Corner posts join base, shelf and deck of a benchtop chiller. This post serves the front right corner and, turned half round, the rear left. Heights are from the bench; distances inward are from the post's outer corner.

Side face:
- Base flange outside it, up to 40 mm; the base's inner bend ends at 20.6 mm. Two 3.2 mm rivets at height 31, 11 and 23 mm inward.
- Shelf flange inside it: two more at height 272, equally far inward.

End face, all 23.2 mm inward:
- At the front, M4 screws enter at 305 and 526 from outside and at 500 from inside.
- At the rear, they enter at 60, 230 and 398 from outside; at 500 one passes through to a nut beyond.
- The shelf's front lip begins 32.2 mm inward.

The deck rests on top, at 534.8 mm. Two people lift the machine, 32 kg, by this deck. The air is humid. We need 2,000 a year.

Lifting by the deck pulls each of four posts with 32 × 9.81 / 4 = 78 N, or at most 39 N on each of its two base rivets. That is little, so the post's shape follows from its joints.

An angle gives one face to the rivets and one to the screws. It is laser-cut and folded from 1.52 mm galvanised steel, whose zinc withstands humid air without paint. M4 has a pitch of 0.7 mm, so this sheet would hold only two threads; the holes are 5.4 mm, for pressed nuts.

All six screw holes are in every post, so one part serves both corners. At the rear, the hole at 500 mm stays without a nut and lets the M4 screw through.

The legs are 31 mm wide. That leaves 7.8 mm beyond the nuts' centres and, seen from the front, a gap of only 1.2 mm beside the shelf's lip. The foot starts at 24 mm, above the base's bend, and the post is 510.8 mm long to meet the deck.

CAD program (FreeCAD, mm):

```python
"""Upright. Front right and rear left corner. The origin is the outer corner at the foot, 24 mm above the bench."""

import math

import FreeCAD as App
import Part
from FreeCAD import Vector

PANEL_T = 1.21
FRAME_T = 1.52
BASE_T = 2.28
CLINCH_HOLE = 5.4
RIVET_HOLE = 3.3
HEIGHT = 536
FOOT_H = 16
BASE_X = 109.5
POST_X = BASE_X - BASE_T
POST_LEG, POST_FOOT = 31, 24
SCREW_X, FASCIA_SCREW_ZS, REAR_SCREW_ZS, DECK_SCREW_Z = 84, (305, 526), (60, 230, 398), 500
RIVET_STEPS = (11, 23)
SHELF_Z = 260
BASE_RIVET_Z, SHELF_RIVET_Z = FOOT_H + 15, SHELF_Z + 12
DECK_UNDER = HEIGHT - PANEL_T


def angle(leg, length, t):
    """Bent sheet with its outer faces on x = 0 and y = 0. The inside radius is t."""
    r = t
    c = r + t
    near, far = c * math.sqrt(0.5), r * math.sqrt(0.5)
    points = [
        Vector(-leg, 0, 0), Vector(-c, 0, 0),
        Vector(0, c, 0), Vector(0, leg, 0),
        Vector(-t, leg, 0), Vector(-t, c, 0),
        Vector(-c, t, 0), Vector(-leg, t, 0),
    ]
    edges = [
        Part.LineSegment(points[0], points[1]).toShape(),
        Part.Arc(points[1], Vector(-c + near, c - near, 0), points[2]).toShape(),
        Part.LineSegment(points[2], points[3]).toShape(),
        Part.LineSegment(points[3], points[4]).toShape(),
        Part.LineSegment(points[4], points[5]).toShape(),
        Part.Arc(points[5], Vector(-c + far, c - far, 0), points[6]).toShape(),
        Part.LineSegment(points[6], points[7]).toShape(),
        Part.LineSegment(points[7], points[0]).toShape(),
    ]
    return Part.Face(Part.Wire(edges)).extrude(Vector(0, 0, length))


def holes(at, d, axis, reach=3):
    return [Part.makeCylinder(d / 2, 2 * reach, p - axis * reach, axis) for p in at]


mirrored = False

length = DECK_UNDER - POST_FOOT
part = angle(POST_LEG, length, FRAME_T)
screws = [Vector(SCREW_X - POST_X, 0, z - POST_FOOT) for z in (*FASCIA_SCREW_ZS, *REAR_SCREW_ZS, DECK_SCREW_Z)]
rivets = [Vector(0, y, z - POST_FOOT) for y in RIVET_STEPS for z in (BASE_RIVET_Z, SHELF_RIVET_Z)]
part = part.cut(holes(screws, CLINCH_HOLE, Vector(0, 1, 0)) + holes(rivets, RIVET_HOLE, Vector(1, 0, 0)))
if mirrored:
    part = part.mirror(Vector(0, 0, 0), Vector(1, 0, 0))

result = part
Part.show(result)
```
